By turning this cap with wet fingers, an angler sets how hard a reel's spool is braked at its shaft's end. Heights are from the gear housing's face.

- It screws on a boss, 6.5 mm high, threaded M13 × 0.5 from 2.7 mm up.
- An O-ring, 14 mm outside when free and 1 mm thick, lies in the boss at 2.1 mm, on a 12 mm groove floor. It should stop the cap from creeping.
- At full braking the 4 mm shaft's end stands at 7.6 mm. A bronze pad, 7.08 mm across and 0.5 mm thick, lies between shaft and cap, and must stay in the cap when that is taken off.
- End thrust: under 100 N.
- A collar stands 19.8 mm away, axis to axis: 23 mm across up to 1.4 mm high, 20 mm above. An adjusting star sweeps past, at its lowest 13.3 mm up.
- Salt spray. 20,000 a year.

Fine adjustment by finger needs grip, a fine thread and some drag. I turn the cap from free-cutting brass C360, roll a diamond knurl 16.2 mm across, and chrome it.

The cap is 8 mm high and stands 1 mm off the housing at full braking, so it never jams there. Its lower edge is 15.5 mm across, which clears the collar's wide base; the knurl starts above that.

The mouth is bored 13.65 mm for 2.2 mm and squeezes the O-ring by about 0.17 mm a side, enough to hold the setting. A chamfer leads the ring in. Above it come 3.8 mm of thread, then a plain bore.

At the top a 7 mm seat, 0.3 mm deep, grips the 7.08 mm pad. This shallow press only has to carry the pad's own weight; the shaft's thrust goes straight into the floor. The roof above it is 0.9 mm thick at the centre.

The part in CadQuery (millimetres):

```python
"""Tension cap. z = 0 is its lower edge, 1 mm above the housing's face at full braking; z points away from the housing."""

from math import cos, radians, sin
import cadquery as cq


def polar(r, angle, centre=(0, 0)):
    return centre[0] + r * cos(radians(angle)), centre[1] + r * sin(radians(angle))


KNURL_PITCH = 1
KNURL_DEPTH = 0.28
CAP_ROWS = 10
CAP_TEETH = 40
PAD_D = 7
CAP_THREAD = 13
CAP_PITCH = 0.5
CAP_D = 16.2
CAP_H = 8
CAP_LIP = 0.8
CAP_DEPTH, CAP_MOUTH, CAP_SKIRT, CAP_TAP, PAD_SEAT = 6.8, 13.65, 2.2, 6, 0.3


def bore(d, depth):
    return cq.Workplane("XY").circle(d / 2).extrude(depth)


def knurl(d, z0, rows, teeth):
    """A band of diamond points, each row half a pitch above the last."""
    def node(i, j):
        x, y = polar(d / 2 - KNURL_DEPTH * ((i + j) % 2), 180 * i / teeth)
        return cq.Vector(x, y, z0 + j * KNURL_PITCH / 2)

    points = [(i, j) for j in range(rows + 1) for i in range(j % 2, 2 * teeth, 2)]
    flanks = [[node(i, j), node(i + a, j), node(i, j + b)] for i, j in points for a in (1, -1) for b in (1, -1) if 0 <= j + b <= rows]
    ends = [[node(i, j) for i in range(2 * teeth)] for j in (0, rows)]
    faces = [cq.Face.makeFromWires(cq.Wire.makePolygon(corners, close=True)) for corners in flanks + ends]
    return cq.Workplane(obj=cq.Solid.makeSolid(cq.Shell.makeShell(faces)))


r = CAP_D / 2 - KNURL_DEPTH - 0.07
outline = [(0, 0), (r, 0), (r, CAP_H - 0.5), (2, CAP_H), (0, CAP_H)]
section = (
    cq.Sketch()
    .face(cq.Wire.makePolygon([cq.Vector(x, y, 0) for x, y in outline], close=True))
    .vertices(cq.selectors.NearestToPointSelector((r, CAP_H - 0.5, 0)))
    .fillet(0.6)
    .reset()
    .vertices(cq.selectors.NearestToPointSelector((2, CAP_H, 0)))
    .fillet(10)
    .reset()
)

# rides on the O-ring
mouth = (
    cq.Workplane("XZ")
    .polyline([(0, 0), (CAP_MOUTH / 2 + 0.2, 0), (CAP_MOUTH / 2, 0.3), (CAP_MOUTH / 2, CAP_SKIRT), (0, CAP_SKIRT)])
    .close()
    .revolve(360, (0, 0, 0), (0, 1, 0))
)

result = (
    cq.Workplane("XZ")
    .placeSketch(section)
    .revolve(360, (0, 0, 0), (0, 1, 0))
    .union(knurl(CAP_D, CAP_LIP, CAP_ROWS, CAP_TEETH))
    .cut(mouth)
    .cut(bore(CAP_THREAD, CAP_TAP))
    .cut(bore(CAP_THREAD - CAP_PITCH, CAP_DEPTH))
    .cut(bore(PAD_D, CAP_DEPTH + PAD_SEAT))
)
```
